- Front housing of a hand-held air impact wrench: encloses the spinning hammer unit and carries the output shaft's bush.
- Datum: its rear face on the tool's axis; distances run forward.
- Body: four M5 threads, 11 mm deep, at ±16.5 mm across and ±17.5 mm up. A 35.96 mm spigot stands 5.95 mm into the case and centres it; a 35.5 × 1.5 mm O-ring sits on it at the joint.
- Hammer unit: 35 mm diameter up to 36.55 mm, then a 28 mm ring up to 38.05 mm.
- Bush: 18.045 mm outside, pressed in from inside, with a 24 × 1 mm flange towards the ring.
- Output shaft: tip at 70.5 mm; its last 12 mm is the drive square and must stand free for sockets.
- Greased inside, no air pressure. Gets knocked about in cabinets, so slim at the front.
- 2,000 a year, low tooling cost.

A gravity die casting in A356-T6 keeps the front of the tool light. It draws along the axis with 0.6 degrees of draft on the barrel, and the bores are turned afterwards.

The bore is 36 mm and 39.5 mm deep: it fits the spigot and leaves 0.5 mm round the hammer unit. A step 38.4 mm wide and 2 mm deep at the rear face squeezes the O-ring from 1.5 to about 1.2 mm. The case ends at 56 mm, so 14.5 mm of shaft stands out. The nose is only 27.5 mm across, with 4.7 mm of wall round the bush.

The screws are M5 × 16 in a 5.5 mm flange, which puts 9.3 mm of thread in the body with a spring washer. They are 21 mm long with their heads and cannot come in along the barrel, so four recesses of 8 mm radius, 21.5 mm long, let them in from the side. These thin the wall to 1.35 mm, which I accept because the case holds no pressure. The recesses are closed at the front and would lock the casting in its die, so they are milled after casting, by a 16 mm cutter with a neck of at most 11 mm that clears the barrel.

The part in CadQuery (millimetres):

```python
"""Hammer case. Its rear face is at z = 0, its front points to -Z, and Y is up."""

import math
import cadquery as cq

GLAND_W = 2
SQUEEZED = 2.4
LEAD = 0.8
DRAFT = 1.5
STOCK = 1
SCREW_Y, SCREW_Z, CORNER_R, CROWN = 16.5, 17.5, 5.5, 18
SCREWS = [(side * SCREW_Y, level * SCREW_Z) for level in (1, -1) for side in (1, -1)]
CLEAR_D = 5.5
FLANGE_T = 5.5
SPOT = 0.5
WASHER_D = 9.2
REGISTER_D = 36
CASE_L, CASE_D, NOSE_D, NOSE_L, DOME_R, CASE_DRAFT, NOSE_R, NOSE_ROOT_R = 56, 43.4, 27.5, 13.3, 8, 0.6, 1.8, 3.5
SCALLOP_R, SCALLOP_L = 8, 21.5  # long enough to lay the screws in from the side
SCALLOP_AT, SCREW_ANGLE = math.hypot(SCREW_Y, SCREW_Z) - WASHER_D / 2 - 0.1 + SCALLOP_R, math.degrees(math.atan2(SCREW_Z, SCREW_Y))
SCALLOP_ANGLES = [SCREW_ANGLE, 180 - SCREW_ANGLE, 180 + SCREW_ANGLE, -SCREW_ANGLE]
CASE_DEPTH = 39.5
CASE_FLOOR_R = 3
CASE_BUSH_D = 18


def polar(radius, angle):
    return radius * math.cos(math.radians(angle)), radius * math.sin(math.radians(angle))


def flange_centres():
    """The four screws and two crowns."""
    return [SCREWS[0], (0, CROWN), SCREWS[1], SCREWS[3], (0, -CROWN), SCREWS[2]]


def case_casting():
    """The case's outside as cast, parted at its flange."""
    lean, shoulder = 2 * math.tan(math.radians(CASE_DRAFT)), NOSE_L - CASE_L
    dome_d = CASE_D + lean * (shoulder + DOME_R + FLANGE_T)
    barrel = (
        cq.Workplane("XZ")
        .moveTo(0, 0)
        .lineTo(CASE_D / 2, 0)
        .lineTo(CASE_D / 2, -FLANGE_T)
        .lineTo(dome_d / 2, shoulder + DOME_R)
        .tangentArcPoint((NOSE_D / 2 + 0.3, shoulder), relative=False)
        .lineTo(NOSE_D / 2, -CASE_L)
        .lineTo(0, -CASE_L)
        .close()
        .revolve(360, (0, 0, 0), (0, 1, 0))
    )
    barrel = barrel.edges(cq.selectors.NearestToPointSelector((0, 0, shoulder))).fillet(NOSE_ROOT_R)
    barrel = barrel.faces("<Z").edges().fillet(NOSE_R)
    flange = (
        cq.Workplane("XY", origin=(0, 0, STOCK))
        .polyline(flange_centres())
        .close()
        .offset2D(CORNER_R + 0.1)
        .extrude(-(STOCK + FLANGE_T + SPOT), taper=DRAFT)
    )
    return barrel.union(flange)


CASE_BORE = [(REGISTER_D + SQUEEZED + LEAD, 0), (REGISTER_D + SQUEEZED, -LEAD / 2), (REGISTER_D + SQUEEZED, -GLAND_W),
             (REGISTER_D, -GLAND_W), (REGISTER_D, -CASE_DEPTH)]

bore = (
    cq.Workplane("XZ")
    .polyline([(d / 2, z) for d, z in [(0, 0), *CASE_BORE, (0, -CASE_DEPTH)]])
    .close()
    .revolve(360, (0, 0, 0), (0, 1, 0))
    .faces("<Z")
    .edges()
    .fillet(CASE_FLOOR_R)
)
bush = cq.Workplane("XY", origin=(0, 0, -CASE_L)).circle(CASE_BUSH_D / 2).extrude(CASE_L)
scallops = (
    cq.Workplane("XY", origin=(0, 0, -FLANGE_T))
    .pushPoints([polar(SCALLOP_AT, angle) for angle in SCALLOP_ANGLES])
    .circle(SCALLOP_R)
    .extrude(-SCALLOP_L)
)
screw_holes = (
    cq.Workplane("XY", origin=(0, 0, -FLANGE_T))
    .pushPoints(SCREWS)
    .circle(CLEAR_D / 2)
    .extrude(FLANGE_T)
)

case = (
    case_casting()
    .cut(cq.Workplane("XY").box(2 * CASE_L, 2 * CASE_L, 2 * STOCK, centered=(True, True, False)))
    .cut(bore)
    .cut(bush)
    .cut(scallops)
    .cut(screw_holes)
)

result = case
```
